Eight UV lamps stand in sockets round the column of a disinfection tower. We need the plate that these sockets sit in; it is also the visible top of the base.

Datum: the column's axis, and the top of the steel carrier below as z = 0. The surrounding shell has a 276 mm bore, its top is at z = 5, and it must lift off past this plate. A sponge strip on the carrier starts at 273 mm diameter. The column's foot clamps the plate out to 204 mm diameter, with a 129.4 mm spigot through the middle, six M6 screws on R78 from 0 degrees, and a 4 mm pin on R79 at 270.

Sockets: on R126, every 45 degrees from 22.5. Body 15 (radial) x 17, corners R5; flange 20 x 22 x 2, corners R7.5, with 9 mm wide, round-ended ears, M3 screws 32 apart along the circle into the carrier; seal 0.5 thick. Each lamp presses with 10 N. Surfaces are wiped and lit by UV-C. The plate must be earthed through its clamped faces. 500 a year.

UV-C and wiping rule out most plastics, and the loads are small, so I take 5 mm 5052 sheet. It fills the height to the shell's top exactly. The laser cuts the 273 mm outline, the 130 mm bore and the screw holes; a router then cuts the socket seats.

Each seat is 2.4 mm deep. Flange and seal together measure 2.5, so the screws squeeze the seal by 0.1 and the ears end flush, with no step to catch a cloth. Through each seat goes an opening with 0.3 mm round the socket's body.

The flange reaches R136 and the plate ends at R136.5. A closed pocket would leave a sliver of 0.2 mm there, so I open the seats to the rim. The M3 screws pass 4 mm holes into the carrier, and the plate needs no threads.

The plate is powder coated, except on its underside and under the column's foot, where bare metal makes the earth contact.

CAD program (CadQuery, mm):

```python
"""Lamp ring. The plateau that carries the sockets; the foot flange clamps it on the pedestal."""

import math
import cadquery as cq

CLEAR = {2.5: 2.9, 3: 3.4, 4: 4.5, 6: 6.6, 8: 9}  # clearance holes


def polar(radius, angle, side=0):
    """The point at that radius and angle, moved sideways to the left."""
    c, s = math.cos(math.radians(angle)), math.sin(math.radians(angle))
    return radius * c - side * s, radius * s + side * c


def grown(size, gap):
    """A rounded rectangle's sizes, with that gap all round."""
    return size[0] + 2 * gap, size[1] + 2 * gap, size[2] + gap


LAMP_R, LAMP_ANGLES = 126, [22.5 + 45 * k for k in range(8)]
EAR_PITCH, EAR_W, LAMP_RING_D = 32, 9, 273
SOCKET_BODY = (15, 17, 5)
SOCKET_FLANGE = (20, 22, 7.5)
SOCKET_PLAY = 0.3
EAR_T = 2
EAR_HOLE = 4
LAMP_RING_T = 5
SOCKET_SEAL = 0.5
SOCKET_SQUEEZE = 0.1
EAR_POCKET = EAR_T + SOCKET_SEAL - SOCKET_SQUEEZE  # the ears lie flush in the plateau
EAR_HOLES = [polar(LAMP_R, a, s * EAR_PITCH / 2) for a in LAMP_ANGLES for s in (-1, 1)]
PORT_R = 78
PORT_COUNT = 6
PORTS = [polar(PORT_R, 360 / PORT_COUNT * k) for k in range(PORT_COUNT)]
DOWEL_R = 79
DOWEL_ANGLE = 270
DOWEL_HOLE = 4.3
DOWEL = polar(DOWEL_R, DOWEL_ANGLE)
PEDESTAL_BORE = 130


def ear_pocket():
    """The seat of a socket's flange, open toward the lamp ring's rim."""
    w, length, r = grown(SOCKET_FLANGE, SOCKET_PLAY)
    ear_w = EAR_W + 2 * SOCKET_PLAY
    floor = cq.Workplane("XY", origin=(0, 0, LAMP_RING_T - EAR_POCKET))
    ears = floor.slot2D(EAR_PITCH + ear_w, ear_w, 90).extrude(EAR_POCKET)
    flange = floor.center(r / 2, 0).rect(w + r, length).extrude(EAR_POCKET).edges("|Z").fillet(r)
    return ears.union(flange)


def socket_opening():
    w, length, r = grown(SOCKET_BODY, SOCKET_PLAY)
    return cq.Workplane("XY").rect(w, length).extrude(LAMP_RING_T).edges("|Z").fillet(r)


def at_lamps(tool):
    """The tool at every lamp, turned to face outward."""
    return (
        cq.Workplane("XY")
        .polarArray(LAMP_R, LAMP_ANGLES[0], 360, len(LAMP_ANGLES))
        .eachpoint(lambda loc: tool.val().moved(loc))
    )


ring = (
    cq.Workplane("XY")
    .circle(LAMP_RING_D / 2)
    .circle(PEDESTAL_BORE / 2)
    .pushPoints(PORTS)
    .circle(CLEAR[6] / 2)
    .pushPoints([DOWEL])
    .circle(DOWEL_HOLE / 2)
    .pushPoints(EAR_HOLES)
    .circle(EAR_HOLE / 2)
    .extrude(LAMP_RING_T)
)

result = ring.cut(at_lamps(ear_pocket())).cut(at_lamps(socket_opening()))
```
